We need 10,000 guide sleeves a year, two for each gripper set. The sleeve is clamped in a robot bracket and guides a round rod up and down.

The bracket is a plate up to 8 mm thick with a hole of 12.2 to 12.5 mm. Two M12 × 1 nuts, each 3.5 mm thick, hold the sleeve from both sides.

The rod is 6.95 mm across and slides up to 12 mm, dry of seals but greased. Below, a spring 8.4 mm inside and 9.6 mm outside presses on the sleeve with up to 5.5 N, and an 8 mm step on the rod ends the upward stroke there.

Above, one stem has a steel washer on the rod's end, 9 mm across and 1 mm thick. It ends the downward stroke, and the sleeve must centre it during assembly. The other stem has a block with a flat underside 11.4 mm across, which lands on the sleeve's top face. Stay under 20 mm long.

Plate and nuts take 8 + 2 × 3.5 = 15 mm, so the sleeve is 17 mm long, threaded M12 × 1 from end to end with a 0.6 mm lead on each. It is turned from C360 brass, which cuts cleanly and runs well with grease, and then nickel plated.

The bore is reamed to 7 mm, for 0.05 mm of play. A pocket 8 mm across and 8 mm long divides it into two lands and holds grease. The lands lie at the ends, where they resist tilting best.

A recess in the top, 9.3 mm across and 1.2 mm deep, centres the 9 mm washer within 0.15 mm and gives it a floor to land on. It can't be much wider: the wall to the root of the thread is already about 0.7 mm. The rim left outside it carries the other stem's block.

The bore's edges have 0.3 mm chamfers, which leave a narrow ring for the rod's 8 mm step.

The model, in FreeCAD:

```python
"""Guide sleeve."""

import FreeCAD as App
import Part
from FreeCAD import Vector

SLEEVE_D = 12
ROD_D = 7
SLEEVE_L = 17
POCKET_D, POCKET_L = 8, 8  # holds grease between the two lands that guide the rod
RECESS_D, RECESS_L, RECESS_BREAK = 9.3, 1.2, 0.2  # in the round sleeve's top, for the washer on the rod's end
BREAK, LEAD = 0.3, 0.6  # chamfers on edges and on thread ends


def sleeve_outline():
    r = SLEEVE_D / 2
    return [(r - LEAD, 0), (r, LEAD), (r, SLEEVE_L - LEAD), (r - LEAD, SLEEVE_L)]


def bore_outline():
    """The recess, bore and grease pocket, from the top down."""
    bore, recess, pocket = ROD_D / 2, RECESS_D / 2, POCKET_D / 2
    floor = SLEEVE_L - RECESS_L
    pocket_bottom = (SLEEVE_L - POCKET_L) / 2
    pocket_top = pocket_bottom + POCKET_L
    return [
        (recess + RECESS_BREAK, SLEEVE_L),
        (recess, SLEEVE_L - RECESS_BREAK),
        (recess, floor),
        (bore + BREAK, floor),
        (bore, floor - BREAK),
        (bore, pocket_top),
        (pocket, pocket_top),
        (pocket, pocket_bottom),
        (bore, pocket_bottom),
        (bore, BREAK),
        (bore + BREAK, 0),
    ]


def turned(outline):
    """The solid with this outline."""
    points = [Vector(r, 0, z) for r, z in outline]
    profile = Part.Face(Part.makePolygon(points + points[:1]))
    return profile.revolve(Vector(0, 0, 0), Vector(0, 0, 1), 360)


sleeve = turned(sleeve_outline() + bore_outline())

result = sleeve
Part.show(result)
```
